The brake of a hand winch for boats squeezes a cork friction pad against a fixed surface. This part is that surface.
- The pad is 50 mm outside and 20 mm inside, centred on the winch's spindle, and presses with about 540 N.
- Below lies a moulded plastic deck, 51 mm wide, with slots 3 mm wide running 10.5 mm either side of its centre line.
- Two pegs on the deck, 5 mm across and 1.4 mm high, stand 31 mm either side of the spindle and must take the torque, up to 4.6 N m.
- Above the deck there are 3 mm to the spool outside the pad.
- Spray and salt water reach it. The pad must not be cut or scored.
- Yearly need: 12,000.

Cork running on the slotted plastic deck would wear on the slots' edges, so the deck gets a flat cover of 304 stainless, 1 mm thick. It bridges the 3 mm slots. Salt water held under the pad can still pit 304, so that is to be tested.

The outline is a rounded diamond, 74.5 × 51 mm. Its middle just covers the 50 mm pad, and its two ears reach out to the pegs. The 20 mm bore matches the pad's inside.

The peg holes are 5.4 mm, so the plate drops on by hand. At 4.6 N m each peg takes 4.6 / 0.062 = 74 N. The pegs stand 0.4 mm above the plate, well below the spool. About 3.5 mm of metal remains round each hole, enough to punch holes and outline in one stroke. Tumbling then takes off the burr that would score the cork.

The model, in FreeCAD:

```python
"""Clutch plate."""

import FreeCAD as App
import Part
from FreeCAD import Vector

PLAY = 0.2  # running and slip fits of moulded pieces
PEG_X = 31
PEG_D = 5
CLUTCH_BORE = 20
PLATE_T = 1
PLATE = [(41, 0, 6), (0, 32, 24), (-41, 0, 6), (0, -32, 24)]


def outline(points, thickness):
    """A plate through points; a third number rounds that corner."""
    corners = [Vector(point[0], point[1], 0) for point in points]
    wire = Part.makePolygon(corners + corners[:1])
    body = Part.Face(wire).extrude(Vector(0, 0, thickness))
    for x, y, radius in (point for point in points if point[2:]):
        corner = Vector(x, y, thickness / 2)
        edge = min(
            body.Edges, key=lambda e: e.CenterOfMass.distanceToPoint(corner)
        )
        body = body.makeFillet(radius, [edge])
    return body


holes = [Part.makeCylinder(CLUTCH_BORE / 2, PLATE_T + 2, Vector(0, 0, -1))]
for x in (PEG_X, -PEG_X):
    holes.append(
        Part.makeCylinder(PEG_D / 2 + PLAY, PLATE_T + 2, Vector(x, 0, -1))
    )

plate = outline(PLATE, PLATE_T).cut(holes)

result = plate
Part.show(result)
```
